This axle turns with an undriven travel wheel of a bunker crane and carries 135 kN, plus 13 kN of side thrust at the 315 mm tread radius. Measured from the wheel's mid-plane, the hub reaches 85 mm each way, with a 110 mm bore and a 28 x 16 x 140 mm key. Two bearings of 100 mm bore lie from 204 to 250 mm on either side, and their closed covers leave 4 mm beyond. Seals run on a 130 mm diameter at 185 to 200 mm; on one side a loose sleeve provides it. The wheel is pressed on from that side. It runs at about 25 rpm in dust, round the clock. Yearly need: 60.

The load stays still while the axle turns, so every fibre sees reversed bending. That calls for 42CrMo4, turned, with ground seats.

One bearing takes 68 kN, plus 9 kN from the side thrust. At the hub's edge that makes 77 × 0.144 = 11.1 kN m. The smallest section there is the 106 mm land, at 95 MPa.

The wheel has to pass that land freely, so it is 4 mm under the bore. The seat is 110.09 mm for a press fit. A 130 mm collar stops the hub on the other side and is also the seal's track. At the collar's foot a 2.5 mm round relief replaces a sharp corner, where cracks would start. The land's foot, 83 mm from the mid-plane on the sleeve's side, has a 1 mm radius for the same reason, as the 95 MPa act right there. The step leaves no room for a much larger one. It stays 1 mm inside the hub's bore all round, and ends 1 mm before the sleeve. The journals are 100.02 mm, with shallow grinding reliefs at their shoulders. Overall length is 506 mm, which leaves 1 mm to each cover. Centre holes in both ends keep all seats on one axis.

The part in CadQuery (millimetres):

```python
"""Bridge axle."""

import math
import cadquery as cq

LEAD_IN = 1  # chamfer on shaft ends, spigots and bores
RELIEF = (3, 0.3)  # where a ground seat meets its shoulder
COVE_R = 2.5  # the round relief at the collars of bridge axles and drum stubs; it ends within the hub's lead-in
FOOT_R = 1  # where the land meets the wheel's seat; it ends under the hub, before the sleeve
FACING = 3  # what is milled off a seat once its frame is welded
KEYS = {110: (28, 16, 10, 6.4)}  # DIN 6885 by shaft: width, height, depth in shaft, in hub

hub_len = 170
seat, press, land, journal, spacer, key_len = 110, 0.09, 106, 100, 130, 140
bearing = (100, 180, 46)  # 22220
inside, web, pad_t = 444, 6, 25 - FACING
face = inside / 2 + web + pad_t  # where the housing's flange seats
shoulder = face - bearing[2]
SEAT_FIT = 0.02
KEY_GRIP = 0.04
CENTRE_DEPTH = 7

end = shoulder + bearing[2] + 3
relief_w, relief_d = RELIEF
journal_r = (journal + SEAT_FIT) / 2
relief_r = journal_r - relief_d
spacer_r = spacer / 2
seat_r = (seat + press) / 2
land_r = land / 2
collar = -hub_len / 2
foot = hub_len / 2 - 2
centre_r = CENTRE_DEPTH * math.tan(math.radians(30))

# A solid shaft, with a centre hole of 60 degrees in each end
axle = (
    cq.Workplane("XZ")
    .moveTo(0, -end + CENTRE_DEPTH)
    .lineTo(centre_r, -end)
    # journal
    .lineTo(journal_r - LEAD_IN, -end)
    .lineTo(journal_r, -end + LEAD_IN)
    .lineTo(journal_r, -shoulder - relief_w)
    .lineTo(relief_r, -shoulder - relief_w)
    .lineTo(relief_r, -shoulder)
    # collar
    .lineTo(spacer_r - LEAD_IN, -shoulder)
    .lineTo(spacer_r, -shoulder + LEAD_IN)
    .lineTo(spacer_r, collar - LEAD_IN)
    .lineTo(spacer_r - LEAD_IN, collar)
    # cove and wheel seat
    .lineTo(seat_r + LEAD_IN, collar)
    .threePointArc(
        (seat_r + LEAD_IN - COVE_R, collar + COVE_R),
        (seat_r, collar + COVE_R + math.sqrt(COVE_R**2 - LEAD_IN**2)),
    )
    .lineTo(seat_r, foot - LEAD_IN)
    .lineTo(seat_r - LEAD_IN, foot)
    # foot and land
    .lineTo(land_r + FOOT_R, foot)
    .threePointArc(
        (land_r + FOOT_R * (1 - math.sqrt(0.5)), foot + FOOT_R * (1 - math.sqrt(0.5))),
        (land_r, foot + FOOT_R),
    )
    .lineTo(land_r, shoulder - LEAD_IN)
    .lineTo(land_r - LEAD_IN, shoulder)
    # journal
    .lineTo(relief_r, shoulder)
    .lineTo(relief_r, shoulder + relief_w)
    .lineTo(journal_r, shoulder + relief_w)
    .lineTo(journal_r, end - LEAD_IN)
    .lineTo(journal_r - LEAD_IN, end)
    .lineTo(centre_r, end)
    .lineTo(0, end - CENTRE_DEPTH)
    .close()
    .revolve(360, (0, 0, 0), (0, 1, 0))
)

width, _, depth, _ = KEYS[seat]
keyway = (
    cq.Workplane("YZ")
    .workplane(offset=seat / 2 - depth)
    .slot2D(key_len, width - KEY_GRIP, 90)
    .extrude(depth + 1)
)

result = axle.cut(keyway)
```
